The pinion on a servo's motor shaft is yours to design. Start from the motor's mounting face. The shaft ends at 4.3 mm, and its last 2 mm are knurled, 1.58 mm over the crests on a 1.5 mm shaft. The pinion drives a brass wheel of 51 teeth, module 0.3, 20°, shift −0.4, which lies between 2.8 and 3.8 mm at 9.0 mm centres.

The motor gives 12 mN m at stall and 16,000 rpm free, and it reverses constantly. Once the pinion is on, the motor is pushed into the case through a hole of 5.4 mm. Light grease is present. The volume is 100,000 a year.

At module 0.3 the centre distance leaves 9 teeth, so the pinion is tiny: 3.54 mm over the tips, which passes the 5.4 mm hole easily. A shift of +0.4 holds back undercut and raises the root diameter to 2.19 mm. That leaves about 0.34 mm of metal round a 1.5 mm bore.

The tooth force is only 12 mN m / 1.35 mm = 9 N, so brass is strong enough. It also yields where the knurl's crests bite, by up to 0.08 mm on the diameter, and this grip takes the reversing torque without a key or adhesive.

The pinion is 2 mm long, the full length of the knurl, and overlaps the 1 mm wheel by 0.5 mm on each side. A 0.1 mm chamfer at the lower mouth of the bore guides it onto the shaft. It is turned and drilled from bar, then hobbed.

The model, in build123d:

```python
"""Motor pinion. z = 0 is its lower end, 2.3 mm above the motor's mounting face."""

from math import acos, cos, degrees, pi, radians, sin, tan
from typing import NamedTuple
from build123d import *

LEAD_IN = 0.3
BREAK = 0.1
PRESSURE_ANGLE = 20


class Gear(NamedTuple):
    """An involute spur gear: shift in modules, backlash in mm."""

    module: float
    teeth: int
    shift: float
    backlash: float = 0

    @property
    def tip_d(self):
        return self.module * (self.teeth + 2 + 2 * self.shift)

    @property
    def root_d(self):
        return self.module * (self.teeth - 2.5 + 2 * self.shift)

    def half_tooth(self, radius):
        """Half the angle that a tooth takes up at this radius."""
        alpha, pitch_d = radians(PRESSURE_ANGLE), self.module * self.teeth
        there = acos(min(pitch_d * cos(alpha) / 2 / radius, 1))
        thickness = self.module * (pi / 2 + 2 * self.shift * tan(alpha)) - self.backlash
        return degrees(thickness / pitch_d + tan(alpha) - alpha - tan(there) + there)


ROOT_ROUND = 0.35  # least height of the round root, in modules; on this pinion it runs higher, up to the base circle
SHIFT = 0.4  # holds undercut back to a trace (none at all would take 0.47); the wheel carries the backlash
MOTOR_PINION = Gear(0.3, 9, SHIFT)
MOTOR_SHAFT_D = 1.5
MOTOR_PINION_L = 2


def polar(radius, angle):
    return radius * cos(radians(angle)), radius * sin(radians(angle))


def seat(x, y, d, mouth, floor, lead_in=LEAD_IN):
    """A short, straight seat with a chamfered mouth."""
    way = 1 if floor > mouth else -1
    with BuildSketch(Plane((x, y, 0), x_dir=(1, 0, 0), z_dir=(0, -1, 0))) as half:
        Polygon((0, mouth), (d / 2 + lead_in, mouth), (d / 2, mouth + way * lead_in), (d / 2, floor), (0, floor), align=None)
    return revolve(half.sketch, Axis((x, y, 0), (0, 0, 1)), mode=Mode.PRIVATE)


def toothed(gear, tip_d=None):
    """Outline of a gear with rounded roots and a tooth on +x."""
    tip, root, pitch = (tip_d or gear.tip_d) / 2, gear.root_d / 2, 360 / gear.teeth
    start = max(root + ROOT_ROUND * gear.module, gear.module * gear.teeth * cos(radians(PRESSURE_ANGLE)) / 2)
    radii = [start + (tip - start) * (k / 4) ** 1.5 for k in range(5)]
    rising, falling = ([polar(r, side * gear.half_tooth(r)) for r in radii] for side in (-1, 1))
    with BuildLine() as tooth:
        Spline(rising)
        ThreePointArc(rising[-1], (tip, 0), falling[-1])
        Spline(falling[::-1])
        ThreePointArc(falling[0], polar(root, pitch / 2), polar(start, pitch - gear.half_tooth(start)))
    with BuildSketch() as outline:
        add(Face(Wire([edge.rotate(Axis.Z, k * pitch) for k in range(gear.teeth) for edge in tooth.edges()])))
    return outline.sketch


with BuildPart() as pinion:
    extrude(toothed(MOTOR_PINION), MOTOR_PINION_L)
    add(seat(0, 0, MOTOR_SHAFT_D, 0, MOTOR_PINION_L, BREAK), mode=Mode.SUBTRACT)

result = pinion.part
```
